A toy dinosaur's lower jaw has a glowing bone inside, and this part is the see-through chin and cheeks around it, which a child grips to open the mouth. With the jaw pivot as datum (x to the tail, y up, z sideways, in mm), the bone has two ledged holes on the middle line at x = -26 and -19, with mouths 2.7 across at y = 4.2 and 2.6 and ledges 3.6 and 1.2 above them; its floor lies at y = 4.8 over x = -26, and its side arms, 12 out at the pivot, must be free to spread 0.7 each. The neck, 17.6 wide, passes up through the jaw, and its front lies about 9 ahead of the pivot when the jaw is shut and 10.5 when it is 25 degrees open. A stop on the throat, 9 wide, reaches 14.4 ahead of the pivot, and swings from just under the bone's floor when open down to y = -5.4 when shut; we need 100,000 a year, and the skin must stay on when the chin, 35 ahead, is pulled down with 4 N, yet come off by hand.

The bone has to show, and pins have to bend at every rebuild, so this is clear ABS, moulded with an upward draw and parted along the rim. A 1.3 mm wall follows a chin and two round cheeks. The back is open, 22 mm wide at its narrowest, for the neck.

Two click pins rise from the floor into the bone's holes. They are 2.4 mm thick at the root, since a pull on the chin levers on them. Their nibs face opposite ways, one to the chin and one to the tail. Each nib is undercut by 0.25 mm in the draw, and the steel round the pin keeps it from bending free, so the mould needs a lifter on the nib's side of each pin. A 1.2 mm hole from below cores each pin's foot, where the plastic would otherwise be thick enough to sink.

Three pairs of cross ribs stiffen the shell, and the bone rests on the first. The cheek ribs stop 13.5 mm from the middle, which leaves the bone's arms their 0.7 mm of spread and some to spare. A low foot under each pivot carries the arm.

The model, in build123d:

```python
"""Jaw skin."""

import math
from functools import cache
from itertools import accumulate
from build123d import *

RIB = 1.0
GAP = 0.3  # the raised panel ends this far below JAW_TOP
DRAFT = math.tan(math.radians(1))
LEAN = math.tan(math.radians(3))  # draft of the sculpted faces at their parting line
STEEP = math.tan(math.radians(0.6))  # draft of the click pins
PIN_D = 2.0
POST_D = 2.8
CLICK_L = 6.0
CLICK_TIP_D = 1.4
CLICK_FOOT = 1.1
NIB, NIB_RAMP, NIB_LAND, NIB_NOSE = 0.25, 55, 0.15, 0.8  # height, angle of its back, and lengths of its crest and lead-in
PAST = 0.5  # a room reaches this far past its parting plane
THROUGH = 18  # ribs and bosses are drawn this far, through to the wall
JAW_TOP, JAW_THROUGH = 11.5, 26
JAW_WALL = 1.3
CHIN = [(-34.9, 0), (-33.9, -4, -33.9, 4, 7.6, 0.76), (-31.6, -6.8, -31.6, 6.8, 10.2, 0.78), (-26, -10, -26, 10, 13, 0.76),
        (-19, -12.6, -19, 12.6, 16.6, 0.75), (-12, -14.6, -12, 14.6, 21, 0.72), (-5, -14.6, -5, 14.6, 22.4, 0.68),
        (1, -10, 1, 10, 18, 0.6), (4.5, 0)]
CHEEK = [(-13, 0), (-11.8, -3.8, -11.8, 3.8, 14.5, 0.76), (-8, -6.3, -8, 6.3, 20.6, 0.78), (-2, -7.3, -2, 7.3, 21.6, 0.8),
         (3.5, -7, 3.5, 7, 19.2, 0.8), (7.7, -4.9, 7.7, 4.9, 13.5, 0.8), (9.3, 0)]
CHEEK_SIDE = 9.4
JAW_RIM = [(-37, 9.7), (-33, 9.2), (-26, 7.8), (-19, 6.2), (-12, 5.1), (-7.6, 4.6), (-4, 7), (0, 8), (4, 7.4), (7, 5.2), (8.6, 1.5), (9.6, -2.5)]
NECK_SLOT, SLOT_FRONT, SLOT_L, SLOT_R = 11.4, -11.6, 30, 8  # the neck passes here: half width, front, length and corner
JAW_CLICKS, JAW_STOUT = [(-26, 180, 3.6), (-19, 0, 1.2)], 1.2  # X, the way that the nib faces and depth of the ledge
COLLAR_DROP, JAW_PIN_CORE = 0.6, (1.2, 2.2)  # how far their sockets stand out under the jaw bone; diameter and depth of the hole in a pin's foot
JAW_RIBS = [(-26, 4.7, 3.6), (-18, 2.4, 3.6), (-12, -1.5, 6.2)]  # X, top, and where each begins beside the middle; the bone rests on the first
CHEEK_RIB, CHEEK_RIB_SIDE = 0, 13.5  # it leaves a spring arm the 0.7 that it spreads to snap on, and 0.5 more
CHEEK_FOOT, CHEEK_FOOT_TOP = 11.3, -5.9  # the rib's foot carries the bone under its pivot
JAW_PANEL, JAW_PANEL_PROUD = [(-27, 9), (-26.3, 5.7), (-24.7, 3.4), (-21, 1.1), (-17.5, -0.2), (-13.5, -0.3), (-9, 1)], 0.3
BITE, BITE_SLOPE = 3.2, 13  # top of the jaw bone over the pivot, and its rise to the chin
MANDIBLE_DEEP = 4.4


def closed_course(points, steps):
    """Point and direction along a smooth closed curve; steps are the runs from each point to the next."""
    marks = [0, *accumulate(steps * 3)]
    curve, lap = Edge.make_spline(points * 3 + points[:1], parameters=marks).geom_adaptor(), sum(steps)
    return lambda t: (Vector(curve.Value(lap + t)), Vector(curve.DN(lap + t, 1)))


def inward(points):
    """Turns a direction along this outline into the unit normal that points into it."""
    turn = math.copysign(1, sum(p.cross(q).Z for p, q in zip(points, points[1:] + points[:1])))
    return lambda way: Vector(-way.Y, way.X).normalized() * turn


def arch(a, b, high, full, foot):
    """A section from rim a over to rim b. Fullness 0.55 is an ellipse, 0.85 nearly square."""
    a, b, up = Vector(a.X, a.Y, foot), Vector(b.X, b.Y, foot), Vector(0, 0, high - foot)
    half = (b - a) / 2
    lean = half * min(LEAN * full * up.Z / half.length, (1 - full) * 0.8)
    poles = [a, a + lean + up * full, a + half * (1 - full) + up, b - half * (1 - full) + up, b - lean + up * full, b]
    return Edge.make_bspline(poles, [0, 0, 0, 0, 1, 1, 2, 2, 2, 2], 3)


def pod(rows, wall=0.0, foot=0.0, depth=1.0):
    """A rounded body that stands on Z = foot, lofted from tip to tip; with wall, what lies so far inside it."""
    first, *inner, last = rows
    rim = [Vector(first), *(Vector(r[0], r[1], r[4] * depth) for r in inner), Vector(last), *(Vector(r[2], r[3], -r[4] * depth) for r in inner[::-1])]
    gaps = [(q - p).length for p, q in zip(rim, rim[1:] + rim[:1])]
    steps = [(g + h) / 2 for g, h in zip(gaps, gaps[::-1])]
    course, normal = closed_course(rim, steps), inward(rim)
    marks, fulls = [0, *accumulate(steps)], [r[5] for r in (inner[0], *inner, inner[-1])]
    stations = [(marks[k] + steps[k] * j / 3, fulls[k] + (fulls[k + 1] - fulls[k]) * j / 3) for k in range(len(rows) - 1) for j in range(3)]
    sections = []
    for t, full in [(steps[0] / 9, fulls[0]), *stations[1:], (marks[len(rows) - 1] - steps[len(rows) - 2] / 9, fulls[-1])]:
        (a, along_a), (b, along_b) = course(t), course(-t)
        high = a.Z - wall * math.cos(math.atan2(along_a.Z, (along_a - along_b).length / 2))
        sections.append(arch(a + normal(along_a) * wall, b + normal(along_b) * wall, high, full, foot))
    hide = Shell.make_loft([Wire([section]) for section in sections]).face()
    *rims, tip_a, tip_b = hide.edges().sort_by(lambda edge: (edge @ 0.5).Z)
    chords = [Edge.make_line(tip @ 0, tip @ 1) for tip in (tip_a, tip_b)]
    return Solid(Shell([hide, Face(Wire([tip_a, chords[0]])), Face(Wire([tip_b, chords[1]])), Face(Wire(rims + chords))])).fix()


def drawn(face, start, end, drift=(0, 0)):
    """The face drawn out along Z; it drifts sideways by the draft."""
    way = Vector(drift[0] * DRAFT, drift[1] * DRAFT, 1)
    return Solid.extrude(face.moved(Pos(way * start)), way * (end - start))


def beyond(line, far, smooth=True, reach=0):
    """The face between a line and the height far; it runs on level for reach at both ends."""
    points = [Vector(p) for p in line]
    edges = [Edge.make_spline(points)] if smooth else Wire.make_polygon(points, close=False).edges()
    a, b = points[0] - Vector(reach, 0), points[-1] + Vector(reach, 0)
    frame = [b, (b.X, far), (a.X, far), a]
    return Face(Wire([*edges, *Wire.make_polygon([points[-1], *frame, points[0]] if reach else frame, close=False).edges()]))


def turned(*profile):
    """A body of revolution about Z, from points of (radius, Z)."""
    with BuildPart() as body:
        with BuildSketch(Plane.XZ):
            Polygon((0, profile[0][1]), *profile, (0, profile[-1][1]), align=None)
        revolve(axis=Axis.Z)
    return body.part


def boss(d, start, end):
    """d across at start, and growing by the draft toward end."""
    return turned((d / 2, start), (d / 2 + DRAFT * abs(end - start), end))


def run(rise, angle):
    """The length along Z of a ramp that stands at this angle to it."""
    return rise / math.tan(math.radians(angle))


def rings(*levels):
    """A body through circles of (X of the centre, radius, Z)."""
    with BuildPart() as body:
        for x, r, z in levels:
            with BuildSketch(Plane((x, 0, z))):
                Circle(r)
        loft(ruled=True)
    return body.part


def click_pin(ledge, stout=1.0):
    """A click pin on its post. It hangs through the mouth of its socket at Z = 0, and its nib faces +X."""
    root, r, foot = CLICK_L - ledge, CLICK_TIP_D * stout / 2, (PIN_D * (stout - 1) + POST_D) / 2
    crest = -ledge - run(NIB, NIB_RAMP)
    return rings((0, foot + STEEP * THROUGH, root + THROUGH), (0, foot, root + CLICK_FOOT), (0, PIN_D * stout / 2, root), (0, r, -ledge),
                 (NIB, r, crest), (NIB, r - STEEP, crest - NIB_LAND), (0, r - NIB, crest - NIB_LAND - NIB_NOSE))


def facing(at, way, z=0.0):
    return Pos(*at, z) * Rot(Z=way)


def fin(a, b, start, end, thick=RIB):
    """A straight rib from a to b, with its free edge at Z = start."""
    a, b = Vector(a), Vector(b)
    with BuildPart() as rib:
        with BuildSketch(Plane.XY.offset(start)):
            SlotCenterPoint((a + b) / 2, b, thick)
        extrude(amount=end - start, taper=-1)
    return rib.part


HANG = Plane((0, JAW_TOP, 0), x_dir=(1, 0, 0), z_dir=(0, -1, 0))


def bite(x):
    """Height of the jaw bone's top."""
    return BITE - x * math.tan(math.radians(BITE_SLOPE))


def collar_foot(x):
    """Height of the mouth of a click pin's socket."""
    return bite(x) - MANDIBLE_DEEP - COLLAR_DROP


def jaw_clicks():
    return [HANG * facing((x, 0), way, JAW_TOP - collar_foot(x)) * click_pin(ledge, JAW_STOUT) for x, way, ledge in JAW_CLICKS]


def jaw_pods(wall):
    foot = -PAST if wall else 0
    return [HANG * pod(CHIN, wall, foot), *(HANG * Pos(0, side * CHEEK_SIDE) * pod(CHEEK, wall, foot) for side in (-1, 1))]


@cache
def jaw_outside():
    with BuildPart() as jaw:
        for lobe in jaw_pods(0):
            add(lobe)
        add(HANG * pod(CHIN, -JAW_PANEL_PROUD) & drawn(beyond(JAW_PANEL, JAW_TOP - GAP), -20, 20))
        for x, way, ledge in JAW_CLICKS:
            under = max(jaw.part.find_intersection_points(Axis((x, 0, 0), (0, -1, 0))), key=lambda hit: -hit[0].Y)[0]
            with Locations(Plane(under, z_dir=(0, 1, 0))):
                add(boss(*JAW_PIN_CORE, -1), mode=Mode.SUBTRACT)
    return jaw.part


@cache
def jaw_room():
    with BuildPart() as hollow:
        for lobe in jaw_pods(JAW_WALL):
            add(lobe)
        with BuildSketch(HANG.offset(-1)):
            with Locations((SLOT_FRONT + SLOT_L / 2, 0)):
                RectangleRounded(SLOT_L, 2 * NECK_SLOT, SLOT_R)
        extrude(amount=JAW_THROUGH, taper=1)
        for side in (-1, 1):
            ribs = [*JAW_RIBS, (CHEEK_RIB, JAW_TOP - 1, CHEEK_RIB_SIDE), (CHEEK_RIB, CHEEK_FOOT_TOP, CHEEK_FOOT)]
            for x, top, begin in ribs:
                add(HANG * fin((x, side * (begin + RIB / 2)), (x, side * THROUGH), JAW_TOP - top, JAW_THROUGH), mode=Mode.SUBTRACT)
        add(jaw_clicks(), mode=Mode.SUBTRACT)
    return hollow.part


def over_jaw():
    return drawn(beyond(JAW_RIM, 40, reach=25), -40, 40) - jaw_clicks()


with BuildPart() as skin:
    add(jaw_outside())
    add(jaw_room(), mode=Mode.SUBTRACT)
    add(over_jaw(), mode=Mode.SUBTRACT)

result = skin.part
```
